Two M3 button-head screws, 12 mm apart, hold a carbon propeller on a drone motor. Their heads, 5.7 mm across, would bite into the laminate, so something must lie between. The propeller's hub is 24 mm across and 4.5 mm thick. A 3.97 mm shaft pilot stands up through its centre, 6.5 mm above the hub's underside. The screws are 12 mm long and need at least 5 mm of thread in the motor below the hub. The motor turns the propeller with up to 0.7 N m at 6,000 rpm, outdoors, and 960 aircraft motors are built each year.

The job is to spread two screw heads over the laminate without unbalancing the rotor. A flat round plate does it, laser-cut from 5052-H32 sheet, tumbled so that no edge cuts the carbon, and anodised.

It is 22 mm across, 1 mm inside the hub's edge all round. That leaves 3.3 mm of metal outside each 3.4 mm screw hole. The centre hole is 4.2 mm, so the plate clears the pilot and can't pull the propeller off centre.

The thickness is 1.5 mm. With the 4.5 mm hub this uses 6 mm of the screw and leaves 6 mm in the motor. If the screws alone took the 0.7 N m, each would feel 0.7 / 0.012 = 58 N sideways, which is little for an M3. The plate is the same on both faces and both ways round, so it can't be fitted wrongly.

The part in CadQuery (millimetres):

```python
"""Propeller plate."""

import cadquery as cq

CLEAR = {2: 2.4, 2.5: 2.9, 3: 3.4, 4: 4.5}  # ISO 273 medium
PILOT_D = 4
PROP_HUB_D = 24
PROP_SCREWS = 12
PROP_PLATE_T = 1.5
PROP_HOLES = [(0, -PROP_SCREWS / 2), (0, PROP_SCREWS / 2)]

plate = (
    cq.Workplane("XY")
    .circle(PROP_HUB_D / 2 - 1)
    .circle(PILOT_D / 2 + 0.1)
    .pushPoints(PROP_HOLES)
    .circle(CLEAR[3] / 2)
    .extrude(PROP_PLATE_T)
)

result = plate
```
